This housing is a robot's elbow: it swings ±105° between the arm's two sides and carries the rolling forearm. Origin: elbow axis (y) at mid-width; z toward the wrist.
- Arm sides: inner faces y ±35.5, rims at radius 65 about the elbow axis. Folding room: radius 53.7 about z.
- Shaft: 5 mm steel along y, turning with the housing.
- Drive wheel on y 34.5: pilot 16 × 2, four M3 on radius 20; up to 6.7 N m.
- Sensor disc on y −34.5: M3 at x ±12, z 15.
- Roll bearing's outer race: 99.8 across, 12 high, seat z 75; M3 on radius 45.3 at 55, 125, 240, 300°. The forearm turns from z 89.
- Motor bracket: seat z 42, M3 at (±16, ±26). Below it at x 25.5, a 42 mm square motor, 40 long, 90 °C, needing a 40 × 40 × 10 fan.
- A 10 mm loom enters at −y near z −18.
- 20 a year, white.

The housing holds a 90 °C motor and the whole forearm, so it is sintered in PA12 and painted. Powder printing also builds the posts and ledges inside without support.

It is a barrel of radius 53 that ends in a half ball about the elbow axis, so it folds within the room given. Flats at y ±34.5 leave 1 mm to the arm's sides. The walls are 3 mm, and 1.9 mm along the rounded edges of the flats.

The shaft is pressed into bores reamed to 4.93 mm, in bosses that grip it over 6.3 and 11.5 mm. On the drive side the boss is 50 mm across, because it also backs the wheel's screws: 6.7 / (4 × 0.02) = 84 N on each.

Above the flats, from z 67, the barrel is round again, 2 mm clear of the sides' rims, and the corners form ledges 8 mm thick that seat the race. Four posts carry the motor bracket.

The fan sits in the ball. It draws air through slots at the pole, and the air leaves through slots beside the motor. A 22 by 16 mm window admits the loom.

The part in FreeCAD (millimetres):

```python
"""Elbow body."""

import math
import FreeCAD as App
import Part
from FreeCAD import Vector

PLAY = 0.2  # a side, where one print slips into another
LEAD_IN = 0.5
SLIP = 0.2  # on the diameter, where a bore locates on a shaft or pilot
GRIP = 0.07  # a steel shaft or ring pressed into a reamed or bored print
FAN_T = 10
FAN_HOLES = 32
FAN_BORE = 37.4
PIVOT_BEARING = (5, 14, 5)  # 605
VENT_W = 2.4
VENT_H = 30
VENT_PITCH = 7
SPIGOT = 2
ARM_R, ELBOW_WALL, ELBOW_FLAT, STEP_Z, ELBOW_TOP, FLAT_BLEND = 53, 3, 34.5, 67, 88, 12
ELBOW_SCREW_R, ELBOW_PILOT, ELBOW_WINDOW, ELBOW_WINDOW_Z = 20, 16, (22, 16), -18
ELBOW_FAN_Z, ELBOW_VENT_Z = -30, 17  # air comes in at the ball's pole and leaves beside the motor
BRACKET_Z = 42
BRACKET_T = 4
BRACKET_POSTS = (16, 26)
ELBOW_BORES = {1: (BRACKET_POSTS[1], ELBOW_FLAT - SPIGOT - PLAY), -1: (23, ELBOW_FLAT)}  # where each side's boss grips the shaft
RACE_Z = 75
BALL_R = 37
RACE_GAP = 0.5
RACE_SCREW_R = 45.3
RACE_SCREW_AZ = (55, 125, 240, 300)
LEDGE_RELIEF = 1
DISC_T = 2.5
X, Y, Z = Vector(1, 0, 0), Vector(0, 1, 0), Vector(0, 0, 1)
BOTH = (1, -1)


def sin(degrees):
    return math.sin(math.radians(degrees))


def cos(degrees):
    return math.cos(math.radians(degrees))


def polar(r, az):
    return r * cos(az), r * sin(az)


def square(pitch):
    return [(a * pitch / 2, b * pitch / 2) for a in BOTH for b in BOTH]


CORNERS = (45, 135, 225, 315)
SHORT, LONG = 4, 5.7  # heat-set inserts
SCREW_D = 3

# Screws of one size: places, length, grip, depth. Each place is the seat of a head and
# the way out of it; grip is the way from there to the heat-set part, depth is that part's length.
ELBOW_PULLEY_SCREWS = ([(Vector(x, ELBOW_FLAT + 6.5, z), Y) for x, z in (polar(ELBOW_SCREW_R, a) for a in CORNERS)], 12, 6.5, LONG)
ELBOW_DISC_SCREWS = ([(Vector(s * 12, -ELBOW_FLAT - DISC_T, 15), Vector(0, -1, 0)) for s in BOTH], 6, DISC_T, SHORT)
BRACKET_SCREWS = ([(Vector(a * BRACKET_POSTS[0], b * BRACKET_POSTS[1], BRACKET_Z + BRACKET_T), Z) for a in BOTH for b in BOTH], 10, BRACKET_T, LONG)
RACE_SCREWS = ([(Vector(*polar(RACE_SCREW_R, az), RACE_Z + 6), Z) for az in RACE_SCREW_AZ], 10, 6, SHORT)
ELBOW_FAN_SCREWS = ([(Vector(x, y, ELBOW_FAN_Z), Z) for x, y in square(FAN_HOLES)], 14, FAN_T, SHORT)


def block(x, y, z):
    """A box between pairs of coordinates."""
    return Part.makeBox(abs(x[1] - x[0]), abs(y[1] - y[0]), abs(z[1] - z[0]), Vector(min(x), min(y), min(z)))


def disc(r, z0, z1, place=(Vector(0, 0, 0), Z)):
    """A cylinder along the way of a place."""
    point, way = place
    return Part.makeCylinder(r, abs(z1 - z0), point + way * min(z0, z1), way)


def disc_y(r, y0, y1):
    """A cylinder along y through the origin."""
    return disc(r, y0, y1, (Vector(0, 0, 0), Y))


def insert_holes(*fixings):
    """Holes for heat-set inserts, deep enough for the screws' tips."""
    return [
        disc((SCREW_D + 1) / 2, -max(length, grip + depth) - 1, -grip, place)
        for places, length, grip, depth in fixings
        for place in places
    ]


def vent_slots(centre, across, along):
    """Four slots side by side, as faces."""
    r = VENT_W / 2
    side, end, tip = across * r, along * (VENT_H / 2 - r), along * (VENT_H / 2)
    slots = []
    for i in range(4):
        c = centre + across * ((i - 1.5) * VENT_PITCH)
        outline = [
            Part.LineSegment(c + side - end, c + side + end),
            Part.Arc(c + side + end, c + tip, c - side + end),
            Part.LineSegment(c - side + end, c - side - end),
            Part.Arc(c - side - end, c - tip, c + side - end),
        ]
        slots.append(Part.Face(Part.Wire([g.toShape() for g in outline])))
    return slots


def capsule(r, top):
    """A drum from the top that ends in a half ball about the origin."""
    pole, rim = Vector(0, 0, -r), Vector(0, r, 0)
    outline = [
        Part.LineSegment(pole, Vector(0, 0, top)),
        Part.LineSegment(Vector(0, 0, top), Vector(0, r, top)),
        Part.LineSegment(Vector(0, r, top), rim),
        Part.Arc(rim, Vector(0, r * cos(45), -r * sin(45)), pole),
    ]
    face = Part.Face(Part.Wire([g.toShape() for g in outline]))
    return face.revolve(Vector(0, 0, 0), Z, 360)


def make_elbow_body():
    inner, flat = ARM_R - ELBOW_WALL, ELBOW_FLAT - ELBOW_WALL

    room = capsule(inner, ELBOW_TOP)
    for s in BOTH:
        room = room.cut(block((-ARM_R, ARM_R), (s * flat, s * ARM_R), (-ARM_R, RACE_Z)))
    room = room.fuse(disc(BALL_R + 2 * RACE_GAP, RACE_Z - LEDGE_RELIEF, RACE_Z))  # the ledges seat the outer race only, and clear the column
    fan_seat = disc(ARM_R, -ARM_R, ELBOW_FAN_Z - FAN_T).cut(disc(FAN_BORE / 2, -ARM_R - 1, ELBOW_FAN_Z))
    room = room.cut(fan_seat)  # the fan's seat

    body = capsule(ARM_R, STEP_Z)
    for s in BOTH:
        body = body.cut(block((-ARM_R, ARM_R), (s * ELBOW_FLAT, s * ARM_R), (-ARM_R, STEP_Z)))
    rims = [
        e for e in body.Edges
        if abs(abs(e.CenterOfMass.y) - ELBOW_FLAT) < 1e-3 and e.CenterOfMass.z < STEP_Z - 1
    ]
    body = body.makeFillet(FLAT_BLEND, rims)
    body = body.fuse(disc(ARM_R, STEP_Z, ELBOW_TOP).rotated(Vector(0, 0, 0), Z, 90)).removeSplitter()
    body = body.cut(room)

    inlet = vent_slots(Vector(0, 0, -ARM_R - 1), X, Y)
    body = body.cut([f.extrude(Z * (ELBOW_FAN_Z + ARM_R + 1)) for f in inlet])
    outlet = vent_slots(Vector(0, 0, ELBOW_VENT_Z), Y, Z)
    body = body.cut([f.extrude(X * (ARM_R + 1)) for f in outlet])
    body = body.cut(Part.makeCone(inner, inner + LEAD_IN, LEAD_IN, Vector(0, 0, ELBOW_TOP - LEAD_IN)))

    bosses = []
    for a, b in square(2):  # posts for the motor bracket
        bosses.append(block((a * (BRACKET_POSTS[0] - 4.5), a * (BRACKET_POSTS[0] + 4.5)), (b * (BRACKET_POSTS[1] - 4), b * flat), (BRACKET_Z - 12, BRACKET_Z)))
    bosses.append(disc_y(ELBOW_SCREW_R + 5, ELBOW_BORES[1][0], flat))
    bosses.append(disc_y(8, -ELBOW_BORES[-1][0], -flat))
    for place in ELBOW_DISC_SCREWS[0]:
        bosses.append(disc(4.5, -DISC_T - 8, -DISC_T - 1, place))
    body = body.fuse(bosses).removeSplitter()

    pilot_r = (ELBOW_PILOT + SLIP) / 2
    body = body.cut(disc_y(pilot_r, ELBOW_BORES[1][1], ELBOW_FLAT))
    body = body.cut(Part.makeCone(pilot_r, pilot_r + LEAD_IN, LEAD_IN, Vector(0, ELBOW_FLAT - LEAD_IN, 0), Y))
    body = body.cut(disc_y((PIVOT_BEARING[0] - GRIP) / 2, -ARM_R, ARM_R))

    w, h = ELBOW_WINDOW
    window = block((-w / 2, w / 2), (-ELBOW_FLAT, -flat), (ELBOW_WINDOW_Z - h / 2, ELBOW_WINDOW_Z + h / 2))
    window = window.makeFillet(4, [e for e in window.Edges if abs(e.Length - ELBOW_WALL) < 1e-6])
    body = body.cut(window)

    return body.cut(insert_holes(ELBOW_PULLEY_SCREWS, ELBOW_DISC_SCREWS, BRACKET_SCREWS, RACE_SCREWS, ELBOW_FAN_SCREWS))


result = make_elbow_body()
Part.show(result)
```
